- Closes the gear case on the left of a pool robot, in chlorinated water and sun. Positions (y aft, z up) from the floor midway between the axles; x outward from the centre plane.
- Chassis bosses end at x 157, for 4.2 mm screws at (-122, 48), (-165, 120), (122, 48), (140, 165).
- Axles at (±134, 101): 17 mm hexagons end at x 156.9 and must not come out; 16 mm collars run on to x 162.2.
- Drive gears at (±66.3, 76.4): faces at x 150.5, then 37 mm necks that need a bearing.
- Idler at (0, 91.3): face at x 150.5; its stud ends at x 157.
- Brush idler at (-182.9, 75.9), x 164 to 176, bore 10.8 mm: carried here, up to 325 N.
- Brush gear at (-186.1, 47.0): 16.7 mm journal, face at x 164.
- Wheel rims turn from x 162.5, radius 94.
- Chassis wall behind the gears: x 137 at z 32, leaning outward by 0.6° as it rises; the case's rim ends at it.
- Shell: its skirt covers the gears above the line from (-22, 105) to (22, 137). Its screws at x 145.5, y -110, 110 and 165, are driven from below, through the case.
- 30,000 a year.

Sun and pool water point to ASA, and the many bearing faces to one injection moulding, with a 2.5 mm face.

The axle holes are 16.4 mm. The collars pass and the hexagons don't, so four screws in the cover also lock both axles. Inside, rings stop 0.3 mm short of the drive gears and the idler, and 37.5 mm bores carry the gear necks.

The brush idler turns on a moulded stud of 10.5 mm. Its base is thickened to 17 mm up to x 163.7, which leaves a lever of 6.3 mm to the middle of the gear. 325 N x 6.3 mm over a section modulus of about 110 mm³ is 19 MPa, which ASA carries. A pilot hole in its end takes the retaining screw.

The plain face would be too weak at the stud's foot: 325 N x 11.8 mm is 3.8 N m, and on a 2.5 mm plate round a 17 mm base that gives about 0.95 x 3,820 / (8.5 x 2.5²) = 68 MPa, where ASA yields at about 45 MPa. So a ring 2.5 mm thick, 36 mm outside and 13 mm inside, backs the stud on the inner face. The lever to the middle of the doubled face is 13 mm, which leaves about 0.95 x 325 x 13 / (8.5 x 5²) = 19 MPa at the foot, and 32 MPa at the ring's edge. With 5 mm in all, this is the thickest spot of the moulding and lengthens its cooling; a sink mark there lies behind the wheel.

Behind each wheel a raised lip of 93 mm radius stands about 1 mm off the turning rim, to keep coarse grit out of the teeth.

The part in CadQuery (millimetres):

```python
"""Left side cover."""

import math
import cadquery as cq


def polar(r, a, about=(0, 0)):
    return about[0] + r * math.cos(math.radians(a)), about[1] + r * math.sin(math.radians(a))


DRAFT = 1
FINE_DRAFT = 0.6  # ribs, bores, bosses and teeth
PILOT_D = 3.3
CLEAR_D = 4.5
TYRE_R, AXLE_Y = 101, 134
FRONT_AXLE, REAR_AXLE = (-AXLE_Y, TYRE_R), (AXLE_Y, TYRE_R)
SHELL_SCREWS = [(145.5, -110, 198), (145.5, 110, 221), (145.5, 165, 221)]
WHEEL_X = 162
AXLE_COLLAR_D = 16
MODULE = 2
RING_TEETH, PINION_TEETH, LINK_TEETH, IDLER_TEETH = 88, 16, 30, 38
HUB_TEETH, BRUSH_IDLER_TEETH, BRUSH_TEETH = 39, 16, 13  # the brush turns three times as fast as the wheel, and the same way
PINION_DROP, BRUSH_DROP, BRUSH_REACH = 20, 46, 75  # degrees below the level of the axles; the brush's distance from the front axle
LINK_PLANE = (139.5, 150.5)
BRUSH_PLANE = (164, 176)
REAR_PINION = polar(MODULE * (RING_TEETH - PINION_TEETH) / 2, 180 + PINION_DROP, REAR_AXLE)
FRONT_PINION = (-REAR_PINION[0], REAR_PINION[1])
IDLER = (0, REAR_PINION[1] + math.sqrt((MODULE * (LINK_TEETH + IDLER_TEETH) / 2) ** 2 - REAR_PINION[0] ** 2))
BRUSH = polar(BRUSH_REACH, 180 + BRUSH_DROP, FRONT_AXLE)
HUB_CENTRES, BRUSH_CENTRES = MODULE * (HUB_TEETH + BRUSH_IDLER_TEETH) / 2, MODULE * (BRUSH_IDLER_TEETH + BRUSH_TEETH) / 2
BRUSH_IDLER_LIFT = math.degrees(math.acos((HUB_CENTRES ** 2 + BRUSH_REACH ** 2 - BRUSH_CENTRES ** 2) / (2 * HUB_CENTRES * BRUSH_REACH)))
BRUSH_IDLER = polar(HUB_CENTRES, 180 + BRUSH_DROP - BRUSH_IDLER_LIFT, FRONT_AXLE)
JOURNAL_D, NECK_D, STUD_D, PLAY = 16, 37, 13, 0.4
FLOOR, TUB_X = 32, 137
COVER_X, SIDE_T, DISH_R, DISH_X = 157, 2.5, (88, 93), 161.3
STUD_RING_D = 36  # doubles the face behind the brush idler's stud
GEAR_CASE = [(-213.5, 85.5), (-212, 50, 36), (-191, 23, 16), (-50, 24, 300), (60, 32, 300), (151, 31, 24), (196, 79, 24), (197, 165),
             (56, 165), (22, 136.5), (-22, 104.5), (-48, 95), (-100, 85.5)]
BULGE, BULGE_H, BULGE_LEAN = [(-30, 45, 12), (40, 51, 12), (30, 100, 40), (30, 133, 10), (-30, 95, 12)], 6, 50
SIDE_SCREWS = [(-122, 48), (-165, 120), (122, 48), (140, 165)]


def tan(a):
    return math.tan(math.radians(a))


def side(x=0):
    """Workplane (y, z) that looks toward +x."""
    return cq.Workplane("YZ", origin=(x, 0, 0))


def box(u0, u1, v0, v1, r=0):
    return [(u0, v0, r), (u1, v0, r), (u1, v1, r), (u0, v1, r)]


def corners_of(points):
    """Each corner with its radius and the directions in and out."""
    at = [cq.Vector(*p[:2]) for p in points]
    return [(b, p[2] if len(p) > 2 else 0, (b - a).normalized(), (c - b).normalized())
            for p, a, b, c in zip(points, at[-1:] + at, at, at[1:] + at[:1])]


def inset(points, by):
    """The outline moved inward."""
    hand = math.copysign(1, sum(a[0] * b[1] - a[1] * b[0] for a, b in zip(points, points[1:] + points[:1])))
    moved = []
    for at, r, into, out in corners_of(points):
        at = at + cq.Vector(-into.y - out.y, into.x + out.x) * (hand * by / (1 + into.dot(out)))
        moved.append((at.x, at.y, r and max(r - by * hand * math.copysign(1, into.cross(out).z), 0.3)))
    return moved


def outline(points, x):
    """A wire through corners (y, z) or (y, z, radius); radii shrink where a side is too short for them."""
    corners, stops = corners_of(points), []
    wanted = [r * math.tan(into.getAngle(out) / 2) for _, r, into, out in corners]
    share = [min(1, 0.96 * (corners[k][0] - corners[k - 1][0]).Length / max(wanted[k] + wanted[k - 1], 1e-9)) for k in range(len(corners))]
    for (at, _, into, out), reach, before, after in zip(corners, wanted, share, share[1:] + share[:1]):
        reach *= min(before, after)
        if reach > 1e-3:
            middle = at + (out - into).normalized() * (reach * math.tan(into.getAngle(out) / 4))
            stops.append((at - into * reach, middle, at + out * reach))
        else:
            stops.append((at,))
    wire = side(x).moveTo(stops[0][0].x, stops[0][0].y)
    for k, stop in enumerate(stops):
        if k:
            wire = wire.lineTo(stop[0].x, stop[0].y)
        if len(stop) > 1:
            wire = wire.threePointArc((stop[1].x, stop[1].y), (stop[2].x, stop[2].y))
    return wire.close()


def pad(points, x, height, draft=DRAFT):
    """An outline drawn along x (backward, if height is negative); draft narrows it on the way."""
    foot = outline(points, x).val()
    top = outline(inset(points, abs(height) * tan(draft)), x + height).val()
    return cq.Workplane(obj=cq.Solid.makeLoft([foot, top], True))


def pegs(places, x, d, height, draft=FINE_DRAFT):
    """Round pins, or holes, that narrow from the plane on."""
    cone = cq.Solid.makeCone(d / 2, d / 2 - abs(height) * tan(draft), abs(height),
                             cq.Vector(0, 0, 0), cq.Vector(0, 0, math.copysign(1, height)))
    return side(x).pushPoints(places).eachpoint(lambda loc: cone.moved(loc), True)


def wall_x(z, depth=0.0):
    """The outer face of the chassis's side wall, or a face at a depth behind it."""
    return TUB_X - depth + (z - FLOOR) * tan(FINE_DRAFT)


def between_walls(x_at):
    return (
        cq.Workplane("XZ")
        .polyline([(-x_at(0), 0), (x_at(0), 0), (x_at(270), 270), (-x_at(270), 270)])
        .close()
        .extrude(260, both=True)
    )


face, axles, pinions = COVER_X + SIDE_T, [FRONT_AXLE, REAR_AXLE], [FRONT_PINION, REAR_PINION]
(r0, r1), rise = DISH_R, DISH_X - COVER_X

cover = (
    pad(GEAR_CASE, COVER_X, TUB_X - 2 - COVER_X)
    .cut(pad(inset(GEAR_CASE, SIDE_T), COVER_X, TUB_X - 2 - COVER_X, -FINE_DRAFT))
    .cut(pad(box(-188, 185, 70, 180), COVER_X, -25, -DRAFT))
    .cut(between_walls(lambda z: wall_x(z) + 0.2))
    .union(outline(GEAR_CASE, COVER_X).extrude(SIDE_T))
)
for y, z in axles:
    dish = (
        cq.Workplane("XY", origin=(COVER_X, y, z))
        .polyline([(0, 0), (0, r1), (rise, r1 - 0.1), (rise, r1 - 2), (SIDE_T, r0), (SIDE_T, 0)])
        .close()
        .revolve(360, (0, 0, 0), (1, 0, 0))
    )
    cover = cover.union(dish)
cover = cover.union(pad(BULGE, face, BULGE_H, BULGE_LEAN))
cover = cover.cut(pad(inset(BULGE, SIDE_T * tan(45 - BULGE_LEAN / 2)), COVER_X, BULGE_H, BULGE_LEAN))

# notches in the lower rim, through which a driver reaches the shell's screws
for x, y, _ in SHELL_SCREWS:
    notch = (
        cq.Workplane("XY")
        .polyline([(TUB_X - 5, y - 5.5), (x + 5, y - 5), (x + 5, y + 5), (TUB_X - 5, y + 5.5)])
        .close()
        .extrude(70)
    )
    cover = cover.cut(notch)

cover = (
    cover
    # inside: thrust rings of the gears
    .union(pegs(pinions, COVER_X, NECK_D + 6, LINK_PLANE[1] + 0.3 - COVER_X))
    .union(pegs([IDLER], COVER_X + BULGE_H + 1, STUD_D + 5.5, LINK_PLANE[1] + 0.3 - COVER_X - BULGE_H - 1))
    .cut(pegs([IDLER], LINK_PLANE[1], STUD_D + 0.3, COVER_X + BULGE_H - LINK_PLANE[1]))
    # inside: ring that backs the stud of the brush idler
    .union(pegs([BRUSH_IDLER], COVER_X, STUD_RING_D, -SIDE_T))
    # outside: collars round the axles, stud of the brush idler, thrust ring of the brush gear
    .union(pegs(axles, face - 1, AXLE_COLLAR_D + 5.5, WHEEL_X - face + 1))
    .union(pegs([BRUSH_IDLER], face - 1, STUD_D + 4, BRUSH_PLANE[0] - 0.3 - face + 1))
    .union(pegs([BRUSH_IDLER], face, STUD_D - 2.5, BRUSH_PLANE[1] + 0.3 - face))
    .union(pegs([BRUSH], face - 1, JOURNAL_D + 5.5, BRUSH_PLANE[0] - 0.3 - face + 1))
    .cut(pegs([BRUSH_IDLER], COVER_X - SIDE_T, STUD_D, 2 * SIDE_T + 1, 10))
    .cut(pegs([BRUSH_IDLER], BRUSH_PLANE[1] + 0.3, PILOT_D, -13.5))
    .cut(pegs(axles, WHEEL_X, AXLE_COLLAR_D + 0.4, COVER_X - WHEEL_X))
    .cut(pegs(pinions, LINK_PLANE[1], NECK_D + PLAY + 0.1, 12))
    .cut(pegs([BRUSH], BRUSH_PLANE[0], JOURNAL_D + PLAY + 0.8, -8))
    .cut(side(COVER_X).pushPoints(SIDE_SCREWS).circle(CLEAR_D / 2).extrude(SIDE_T))
)

result = cover
```
